- Front frame of a benchtop laboratory instrument. It hides a flat steel front wall, surrounds a lift-out door and carries the power switch.
- Heights are from the bench, depths from the wall's front face, left and right from the centre line, seen from the front.
- Covers and trims meet it at the wall: 477 mm wide from 46 to 155 mm high, 473 mm wide at the top, 185 mm high, and 472.4 mm wide at the foot, 16 mm high. The right cover has a crease 2.5 mm deep, from 164 to 177 mm right, which runs on down the front.
- Door: 147 mm wide, centred 112.5 mm left. It rests 3 N on a ledge 34 mm high. Fingers must get under a pull at its lower edge, from 44.5 to 144.5 mm left.
- The door's face leans 7°, receding toward the bench. Across, it is crowned at 600 mm radius, and its middle stands 11 mm proud of the frame's front.
- Switch: 16 mm barrel, 18 mm flange, 198 mm right, 36 mm high. Its upright seat is 7.5 mm deep. It is pressed with 5 N. Its barrel reaches 24 mm behind the seat, through a notch in the wall 28 mm wide and up to 50 mm high.
- Trim strip: 201 x 25 x 1.5 mm, 34 to 59 mm high, right of the door. Its lower right corner is rounded at 22 mm.
- Wiped with 70% ethanol.
- The wall can be drilled and reached from behind.
- 2,000 a year.

The bezel has to join a door, a switch and the body's outline in one face that wipes clean. I mould it in ABS, because the rounded nose, ledge and screw bosses then come in one piece, and 2,000 a year spread the tool's cost.

Walls are 3 mm with 1° draft. The front rounds over at 25 mm radius and then leans 7° with the door. The door's opening is 148 mm wide, which leaves 0.5 mm a side. A scoop up to 7 mm deep in the ledge lets fingers under the pull.

The switch gets a 16.2 mm hole in a flat, upright seat, so its flange lies flat although the face around it leans. The strip lies in a 4.2 mm recess, 2.7 mm below the surface, where a cloth can't catch its edges. Its right end and lower edge border the crease, which is 2.4 mm deep there, so in a 3 mm recess they would stand 0.9 mm proud. Now they lie 0.3 mm below the crease, which leaves room for the glue and the mouldings' spread.

Six bosses take thread-forming screws from behind, so none shows. Their pilot holes stop 3 mm short of the front, which avoids solid lumps that would sink. The bosses' own walls are 2.3 mm where they meet the front, over the usual 60% of its 3 mm, so faint marks can still show; a fine texture on the front hides them.

The part in CadQuery (millimetres):

```python
"""Bezel. Seen from the front, x runs to the left and y toward the viewer; z is the height above the bench. The wall's front face is y = SEAM."""

import cadquery as cq
from math import cos, radians, sin, tan

WIDTH, DEPTH, HEIGHT = 477, 567, 196
HALF = WIDTH / 2
BOTTOM, BELT, SKIRT, TOP = 16, 46, 155, 185
SHOULDER, HIP = HALF - 2, HALF - 2.3  # half widths at TOP and at BOTTOM
NOSE_R = 25
NOSE_Z = TOP - NOSE_R
SEAM = DEPTH - (HEIGHT - NOSE_Z)  # where the nose begins
LEAN = 7  # the front leans back toward the bench
WALL = 3
DRAFT = 1
ROOT_R = WALL / 2
CREASE_OUT, CREASE_LOW, CREASE_IN, CREASE_DEPTH = -177, -166, -164, 2.5
SILL_FOOT = 12.5
SILL = 34
STRIP_TOP = 59
STRIP_R = 22
STRIP_SUNK = 4.2  # keeps the 1.5 thick strip below the crease that borders it
BUTTON_X = -198
BUTTON_Z = 36
BUTTON_SEAT = SEAM + 7.5
BOSS_D = 7
PILOT_D = 2.8
BEZEL_BOSSES = [(x, z) for x in (-210, 10, 210) for z in (72, 125)]
WELL_X, CHANNEL, CROWN_R = 112.5, 74, 600
PULL_FROM = -68
PULL_TO = 32
X = cq.Vector(1, 0, 0)
Y = cq.Vector(0, 1, 0)
NOSE = (cq.Vector(0, SEAM, NOSE_Z), cq.Vector(-1, SEAM, NOSE_Z))  # two points of the axis
FRONT = cq.Plane(
    origin=(0, SEAM + NOSE_R * cos(radians(LEAN)), NOSE_Z - NOSE_R * sin(radians(LEAN))),
    xDir=(1, 0, 0),
    normal=(0, cos(radians(LEAN)), -sin(radians(LEAN))),
)  # the leaning face: x across, y down it


def down_to(z):
    """How far down the leaning face the height z lies."""
    return (FRONT.origin.z - z) / cos(radians(LEAN))


def wall_at(y):
    """A plane across the body at y: x to the left as seen from the front, y up, facing the rear."""
    return cq.Plane.named("XZ", (0, y, 0))


def boss(x, z, length):
    """Solid screw boss that runs from the seam toward the front and widens on the way."""
    return cq.Solid.makeCone(BOSS_D / 2, BOSS_D / 2 + length / 100, length, cq.Vector(x, SEAM, z), Y)


def pilot(x, z, length):
    return cq.Solid.makeCone(PILOT_D / 2, PILOT_D / 2 - length / 110, length, cq.Vector(x, SEAM, z), Y)


def polygon(points):
    return cq.Wire.makePolygon([cq.Vector(x, y, 0) for x, y in points], close=True)


def crease(inset):
    """Section of the crease that runs along the top and down the front."""
    top = TOP - inset
    return [
        (CREASE_OUT, top),
        (CREASE_LOW, top - CREASE_DEPTH),
        (CREASE_LOW + inset / 2, top - CREASE_DEPTH),
        (CREASE_IN + inset / 2, top),
        (CREASE_IN + inset / 2, TOP + 5),
        (CREASE_OUT, TOP + 5),
    ]


def at_seam(section):
    """The face of a section, stood up at the seam."""
    return cq.Face.makeFromWires(section).moved(wall_at(SEAM).location)


def over_nose(section, run=160):
    """A section drawn at the seam, led round the nose and down the leaning face."""
    face = at_seam(section)
    nose = cq.Solid.revolve(face, 90 + LEAN, *NOSE)
    front = cq.Solid.extrudeLinear(face.rotate(*NOSE, 90 + LEAN), FRONT.yDir * run)
    return cq.Workplane(obj=nose).union(front)


def crown(inset):
    """Section of the ledge, crowned like the door."""
    half, radius = CHANNEL + 5, CROWN_R - inset
    shoulder = HEIGHT - CROWN_R + (radius**2 - half**2) ** 0.5
    return (
        cq.Workplane("XY")
        .moveTo(WELL_X - half, NOSE_Z)
        .lineTo(WELL_X + half, NOSE_Z)
        .lineTo(WELL_X + half, shoulder)
        .threePointArc((WELL_X, HEIGHT - inset), (WELL_X - half, shoulder))
        .close()
        .val()
    )


def tapered(plane, outline, depth, taper):
    """A prism behind a plane, narrowing by the taper."""
    end = outline.offset2D(-depth * tan(radians(taper)), "intersection")[0]
    end = end.translate(cq.Vector(0, 0, -depth))
    return cq.Solid.makeLoft([outline, end]).moved(plane.location)


def drafted(points, radius=0, draft=DRAFT):
    """A prism from the seam toward the front, narrowing by the draft."""
    outline = polygon(points)
    if radius:
        outline = outline.fillet2D(radius, cq.Workplane(obj=outline).vertices("<Y").vals())
    return tapered(wall_at(SEAM), outline, 50, draft)


def upright(x0, x1, z0, z1):
    return [(x0, z0), (x1, z0), (x1, z1), (x0, z1)]


def strip_outline(grow):
    """Outline of the trim strip's recess, at its floor."""
    x0, x1 = CREASE_LOW - 0.5 - grow, WELL_X - CHANNEL - WALL + grow
    y0, y1 = down_to(STRIP_TOP) - grow, down_to(SILL) + 0.5 + grow
    r = STRIP_R + 0.5 + grow
    return (
        cq.Workplane(FRONT)
        .workplane(offset=-STRIP_SUNK - grow)
        .moveTo(x0, y0)
        .lineTo(x1, y0)
        .lineTo(x1, y1)
        .lineTo(x0 + r, y1)
        .tangentArcPoint((-r, -r))
        .close()
        .val()
    )


def bezel_body(inset):
    """The bezel as a solid, or the room inside it."""
    half, low = HALF - inset, BOTTOM + inset
    side = [(HIP - inset, low), (half, BELT), (half, SKIRT), (2 * SHOULDER - HALF - inset, 2 * TOP - SKIRT)]
    run = down_to(SILL) - STRIP_R
    groove = polygon(list(dict.fromkeys(crease(inset))))
    pivot = FRONT.toWorldCoords((CREASE_LOW + STRIP_R, run))
    corner = (pivot, pivot - FRONT.zDir)

    def rim(e):
        """Edges round the sides and the foot of the front."""
        c = e.positionAt(0.5)
        return c.y > SEAM + 4 and (abs(c.x) > SHOULDER - 8 or c.z < low + 1) and abs(e.tangentAt(0.5).y) < 0.98

    def channel_side(e):
        """Edges of the front that run down both sides of the channel."""
        c = e.positionAt(0.5)
        return (
            c.y > SEAM + 4
            and c.z > SILL
            and abs(c.x - WELL_X) < CHANNEL + 10
            and abs(e.tangentAt(0.5).x) < 0.5
        )

    sill = over_nose(crown(inset)).intersect(
        cq.Workplane(
            obj=drafted(
                upright(WELL_X - CHANNEL - 1 + inset, WELL_X + CHANNEL + 1 - inset, SILL_FOOT + inset, SILL - inset),
                6 - inset,
            )
        )
    )
    if inset:
        sill = sill.faces(">Y").edges().fillet(ROOT_R)
    # finger scoop under the pull
    scoop = upright(
        WELL_X + PULL_FROM - 12 - inset,
        WELL_X + PULL_TO + 6 + inset,
        down_to(SILL) - 20,
        down_to(SILL) + 16 + inset / 2,
    )
    sill = sill.cut(tapered(cq.Workplane(FRONT).workplane(offset=14 - inset).plane, polygon(scoop), 10, 45))

    body = over_nose(polygon(upright(-HALF - 5, HALF + 5, NOSE_Z, TOP - inset))).intersect(
        cq.Workplane(obj=drafted(side + [(-x, z) for x, z in side[::-1]], 8 - inset))
    )
    body = body.edges().filter(rim).fillet(ROOT_R if inset else 2.5)
    body = body.cut(
        drafted(upright(WELL_X - CHANNEL - inset, WELL_X + CHANNEL + inset, SILL - inset, HEIGHT), draft=-DRAFT)
    )
    if inset:
        body = body.edges().filter(channel_side).fillet(ROOT_R)
    end = at_seam(groove).rotate(*NOSE, 90 + LEAN).translate(FRONT.yDir * run)
    body = (
        body.cut(over_nose(groove, run))
        .cut(cq.Solid.revolve(end, 90, *corner))
        .cut(cq.Solid.extrudeLinear(end.rotate(*corner, 90), X * (WELL_X - CHANNEL - CREASE_LOW - STRIP_R)))
        .cut(cq.Solid.extrudeLinear(cq.Face.makeFromWires(strip_outline(inset)), Y * 12))
        .union(sill)
    )
    seat = cq.Vector(BUTTON_X, BUTTON_SEAT - inset, BUTTON_Z)
    return body.cut(cq.Solid.makeCone(10.5 + inset / 2, 20.5 + inset / 2, 12, seat, Y))


posts = cq.Workplane("XY")
for x, z in BEZEL_BOSSES:
    posts = posts.union(boss(x, z, 30))
posts = posts.intersect(bezel_body(WALL / 2))

bezel = bezel_body(0).cut(bezel_body(WALL)).union(posts)
for x, z in BEZEL_BOSSES:
    bezel = bezel.cut(pilot(x, z, FRONT.toWorldCoords((0, down_to(z))).y - SEAM - WALL))
bezel = bezel.cut(
    cq.Workplane(wall_at(BUTTON_SEAT)).moveTo(BUTTON_X, BUTTON_Z).circle(16.2 / 2).extrude(12, both=True)
)

result = bezel
```
